One arm on each side of a 70 kg robot carries a drive wheel, a castor and a spring. Datum: the drive axle's centre, x forward, z up, y 0 in the arm's middle plane.

- Axle: 15 mm, with a flat underneath at z −6.5. The wheel sits 47 mm to one side, its tyre from y 24.5. Peak torque 12 N m. It must drop out downward.
- Pivot: a 10 mm pin at x 122, z −17.5, in two bushes 12 mm outside with 1 mm flanges, in a fork 20.5 wide whose top is at z −4.5. Swing 5° each way.
- Castor: its 88 × 64 plate has its top at z 6.5, centred at x 178, with 6.6 mm holes at x 141 and 215. It pushes up with 110 N, 330 N in shocks, up to 22 mm either side of its centre.
- Spring: 38 N down at x −54, z −10.5, through a seat with a 15.8 mm pilot, 3 long, round a fixed 8 mm rod. An 18 mm rubber sleeve on the rod stops the tail from below.

4,000 a year.

All the interfaces lie near one upright plane, so the arm is a profile cut from 20 mm 6061-T6 plate by laser. Milling adds only what needs accuracy: the axle's seat, the pivot's bore, the upright holes and the cheeks at the pivot.

The axle seat is a slot open downward, so the wheel drops out once its cap is off. Two M6 threads 30 mm apart take the cap. The underside at z −6 leaves 0.5 mm above the axle's flat, so the cap clamps the flat and holds the torque.

At the fork the arm is milled to 18 mm, which with two flanges leaves 0.5 mm of play.

The nose over the castor is 17.5 mm deep. At its first M6 hole, 330 N at 59 mm gives 19.5 N m on 715 mm³, or 27 MPa.

The tail is 10 mm thick. Its hole is 16 mm at the top for the seat's pilot and 13.5 mm below, so the rod stays free as the arm tilts and the rubber sleeve still has a face to bear on.

CAD program (CadQuery, mm):

```python
"""Wheel arm."""

import cadquery as cq

PLATE_Z0, PLATE_T = 33, 4
PLATE_Z = PLATE_Z0 + PLATE_T
WHEEL_D = 165
AXLE_Z = WHEEL_D / 2
AXLE_D = 15
FRONT_CASTOR_X = 178
CASTOR_H = 85
CASTOR_SEAT, CASTOR_SEAT_PITCH = (88, 64, 4), 74
ARM_X = 122
ARM_Z = 65
ARM_W = 20
CHEEK_W, CHEEK_X, CHEEK_Z, CHEEK_R = 18, 60, 84, 8  # the arm is milled to this width wherever it lies in the fork
ARM_EYE_R, ARM_TOP, ARM_UNDER, ARM_THREAD = 13, 24, 6, 15
TAIL_Z, TAIL_T, NOSE_Z = 72, 10, CASTOR_H + CASTOR_SEAT[2]
BUSH_D = 12
CLAMP_PITCH, AXLE_CAP = 30, (44, 20, 12)
ROD_X = -54
SEAT_HOLE = 16
SEAT_HOLE_L = 4
SEAT_BORE = 13.5
PITCH = {3: 0.5, 4: 0.7, 5: 0.8, 6: 1, 8: 1.25}
SIDES = (1, -1)


def arm_outline():
    """The bogie's arm from the side, about the wheel's axle: a tail for the spring, a belly for the pivot and a nose for the castor."""
    tail, heel, seat, belly = ROD_X - 16, AXLE_CAP[0] / 2 + 2, TAIL_Z - AXLE_Z, ARM_Z - ARM_EYE_R - AXLE_Z
    nose, neck, tip = NOSE_Z - AXLE_Z, FRONT_CASTOR_X - CASTOR_SEAT[0] / 2 - 2, FRONT_CASTOR_X + CASTOR_SEAT[0] / 2
    return cq.Workplane("XZ").polyline([
        (tip, ARM_TOP), (-heel, ARM_TOP), (-heel - 11, seat), (tail, seat), (tail, seat - TAIL_T), (-heel - 1, seat - TAIL_T), (-heel, -ARM_UNDER),
        (heel + 2, -ARM_UNDER), (ARM_X - 10, belly), (neck - 6, belly), (neck, belly + 6), (neck, nose), (tip, nose),
    ]).close()


def turned(profile):
    """A round piece about z, from the radius and height of each corner."""
    return cq.Workplane("XZ").polyline(profile).close().revolve(360, (0, 0), (0, 1))


def tapped_hole(point, d, depth):
    """A blind thread, with its core hole three pitches deeper and the drill's point."""
    core, deep = d - PITCH[d], depth + 3 * PITCH[d]
    return turned([(0, 0), (d / 2, 0), (d / 2, depth), (core / 2, depth), (core / 2, deep), (0, deep + 0.3 * core)]).translate(point)


arm = arm_outline().extrude(ARM_W / 2, both=True).edges("|Y").fillet(2)

cheeks = (
    cq.Workplane("XY", origin=(0, 0, CHEEK_Z - AXLE_Z))
    .pushPoints([((CHEEK_X + FRONT_CASTOR_X) / 2, s * (CHEEK_W / 2 + CHEEK_R)) for s in SIDES])
    .slot2D(FRONT_CASTOR_X - CHEEK_X + 2 * CHEEK_R, 2 * CHEEK_R)
    .extrude(PLATE_Z - CHEEK_Z)
)
axle_slot = cq.Workplane("XZ").center(0, -10).slot2D(20 + AXLE_D, AXLE_D, 90).extrude(ARM_W, both=True)
pivot = cq.Workplane("XZ").center(ARM_X, ARM_Z - AXLE_Z).circle(BUSH_D / 2).extrude(ARM_W, both=True)
arm = arm.cut(cheeks).cut(axle_slot).cut(pivot)
arm = arm.edges("%CIRCLE").filter(lambda e: abs(e.radius() - BUSH_D / 2) < 0.01).chamfer(0.4)

for s in SIDES:
    arm = arm.cut(tapped_hole((s * CLAMP_PITCH / 2, 0, -ARM_UNDER), 6, ARM_THREAD))

# a stepped hole: the seat's pilot lies in its mouth, and the lower stop bears under its step
arm = (
    arm.copyWorkplane(cq.Workplane("XY", origin=(ROD_X, 0, TAIL_Z - AXLE_Z)))
    .pushPoints([(0, 0)])
    .hole(SEAT_HOLE, SEAT_HOLE_L)
    .copyWorkplane(cq.Workplane("XY", origin=(ROD_X, 0, TAIL_Z - AXLE_Z - SEAT_HOLE_L)))
    .pushPoints([(0, 0)])
    .cskHole(SEAT_BORE, SEAT_HOLE, 118, TAIL_T)
)

arm = (
    arm.copyWorkplane(cq.Workplane("XY", origin=(0, 0, ARM_TOP)))
    .pushPoints([(FRONT_CASTOR_X + s * CASTOR_SEAT_PITCH / 2, 0) for s in SIDES])
    .hole(6)
)

result = arm
```
